We need the front half of the lid on a robot cell's cabinet, 300 a year. Datum: cabinet centre, x to the rear. The cabinet is 1200 x 340 with R95 corners; the rear lid starts at x = -100. Below are M5 threads at (-150, ±152), (-420, ±152) and (-582, ±42).

A fixed column, 163 square with 10 mm bevels on its corners, stands at (-100, 0), turned 45 degrees. In its own axes u, v (u at 45 degrees from x toward y), a fixed plate covers u -89.5 to -81.5, v -71 to -22. A sleeve 40 (u) x 30 (v) slides up and down at u -106, v 60, and no fingertip may get in beside it. The lid goes on after the column.

A bracket with a 1.6 kg hand terminal is fixed from above by M5 screws at x -501 and -456, y ±40. Its 6 mm cable enters at (-478, 0) through a grommet for a 14 mm hole. Dry, dusty hall.

Since the column is already standing, the lid has to close round it from the side. Its rear edge therefore runs through the column opening, at x = -100.25.

It is 5 mm S235, laser-cut flat and powder coated. At 5 mm the sheet takes the bracket's four M5 threads and the guard plates' four directly, with six turns each and no nuts underneath. It also has depth for six countersunk M5 heads, so the top stays flat.

The outline overhangs the cabinet by 4 mm with R99 corners, which hides the joint. Round the fixed column the opening leaves 8.5 mm on one side, and 2.5 mm past the plate on the other. The moving sleeve gets its own notch with 3 mm clearance, too narrow for a fingertip. It runs into the main opening, where a finger could still reach the sleeve: the gap to the column is 10.5 mm on the notch's side, 18 mm at the column's bevel and 8.5 mm round the corner, and a fingertip is only kept out under 4 mm. The opening alone would miss that need, and a lid cut close round both column and sleeve would catch on the sleeve as it slides on. So the lid has four more M5 threads, for two 2 mm guard plates with two M5 x 8 button screws each; these go on from the sides once the lid is in place, and leave 3 mm to column and sleeve. One has its screws at u -102, v -10 and 30, and ends 3 mm short of the fixed plate, past which the lid itself leaves only 2.5 mm; the other has them at v 100, u -80 and 10, follows the bevel and runs on for 100 mm round the corner. Both plates are asked of the cabinet's designer. Behind the sleeve 4.5 mm stay open to the column, which the lid cannot close: the column's designer is asked for a strip 1 mm thick, 31 wide and 10 high, glued to the column from v 40 to 71 at the height of lid and guards, which brings them to 3.5 mm. The need is met only with both plates and the strip in place.

The sheet is too large for the tumbler, so its cut edges get a 0.3 mm break by hand before coating.

The part in FreeCAD (millimetres):

```python
"""Front cover."""

import FreeCAD as App
import Part
from FreeCAD import Vector

BOTH = (-1, 1)
CLEAR = {3: 3.4, 4: 4.5, 5: 5.5, 6: 6.6, 8: 9, 10: 11}
SUNK_HEAD = 2.24  # ISO 10642 head, in thread diameters
EDGE_BREAK = 0.3  # brushed onto the cut edges of base and cabinet before they are coated
PALLET_X = -100
PLATE_T = 5
PLATE_M = 5
CABINET_L = 1200
CABINET_W = 340
CABINET_R = 95
COVER_OVER = 4
RIM_SCREWS = [(i * x, y) for i in BOTH for x, y in ((150, 152), (420, 152), (582, 42))]
BRACKET_X = -541
LEG_Y = 40
BRACKET_BOLTS = [(x, LEG_Y * j) for x in (40, 85) for j in BOTH]
PENDANT_LEAD, COVER_GROMMET = (-478, 0), (8, 14)
COLUMN = App.Placement(Vector(PALLET_X, 0, 0), App.Rotation(Vector(0, 0, 1), 45))
OUTER_SIZE = 163
COVER_OPENING, SLEEVE_GAP = (-92, 86, 90), 3  # no fingertip enters a gap under 4
GUARD_SCREWS = [(-102, -10), (-102, 30), (-80, 100), (10, 100)]  # in the column's axes; two for each plate that keeps fingers from the sleeve
BAR_Y = 60
BAR_T = 3
DUCT = (30, 20)
SLEEVE = (40, 30)
ANCHOR_T = 8
CHAIN_X = -OUTER_SIZE / 2 - ANCHOR_T - DUCT[0] / 2
SLEEVE_X = CHAIN_X - BAR_T / 2


def drilled(shape, places, d, depth):
    return shape.cut([Part.makeCylinder(d / 2, depth, Vector(x, y, -depth)) for x, y in places])


def countersunk(shape, places, m, depth):
    shape = drilled(shape, places, CLEAR[m], depth)
    r = SUNK_HEAD * m / 2
    return shape.cut([Part.makeCone(1, r + 0.5, r - 0.5, Vector(x, y, 1 - r)) for x, y in places])


def window(shape, place, size, radius, depth):
    """A rounded opening, sunk from the place along its -z."""
    length, width = size
    tool = Part.makeBox(length, width, depth, Vector(-length / 2, -width / 2, -depth))
    upright = [e for e in tool.Edges if e.BoundBox.ZLength > depth / 2]
    tool = tool.makeFillet(radius, upright)
    return shape.cut(tool.transformed((COLUMN * place).toMatrix()))


def break_edges(sheet, size):
    """Chamfers the edges between the two skins of a sheet and its cut faces. Round holes stay as they are."""
    edges = [e for e in sheet.Edges if e.BoundBox.ZLength < 0.1 and len(e.Vertexes) == 2]
    return sheet.makeChamfer(size, edges)


def both_sides(points):
    return [(x, y * j) for j in BOTH for x, y in points]


edge = EDGE_BREAK
seam_x = PALLET_X - 0.25
end_x = -CABINET_L / 2 - COVER_OVER
width = CABINET_W + 2 * COVER_OVER

cover = Part.makeBox(seam_x - end_x, width, PLATE_T, Vector(end_x, -width / 2, -PLATE_T))
corners = [e for e in cover.Edges if e.BoundBox.ZLength > PLATE_T / 2 and e.CenterOfMass.x < end_x + 1]
cover = cover.makeFillet(CABINET_R + COVER_OVER, corners)

u0, u1, v = COVER_OPENING
cover = window(cover, App.Placement(Vector((u0 + u1) / 2, 0, 0), App.Rotation()), (u1 - u0, 2 * v), 5, PLATE_T)
cover = window(cover, App.Placement(Vector(SLEEVE_X, BAR_Y, 0), App.Rotation()), [a + 2 * SLEEVE_GAP for a in SLEEVE], 5, PLATE_T)

cover_screws = [p for p in both_sides(RIM_SCREWS) if p[0] < PALLET_X]
cover = countersunk(cover, cover_screws, PLATE_M, PLATE_T)
cover = drilled(cover, [(BRACKET_X + x, y) for x, y in BRACKET_BOLTS], PLATE_M, PLATE_T)
cover = drilled(cover, [PENDANT_LEAD], COVER_GROMMET[1], PLATE_T)
guard_points = [COLUMN.multVec(Vector(x, y, 0)) for x, y in GUARD_SCREWS]
cover = drilled(cover, [(p.x, p.y) for p in guard_points], PLATE_M, PLATE_T)
cover = break_edges(cover, edge)

result = cover
Part.show(result)
```
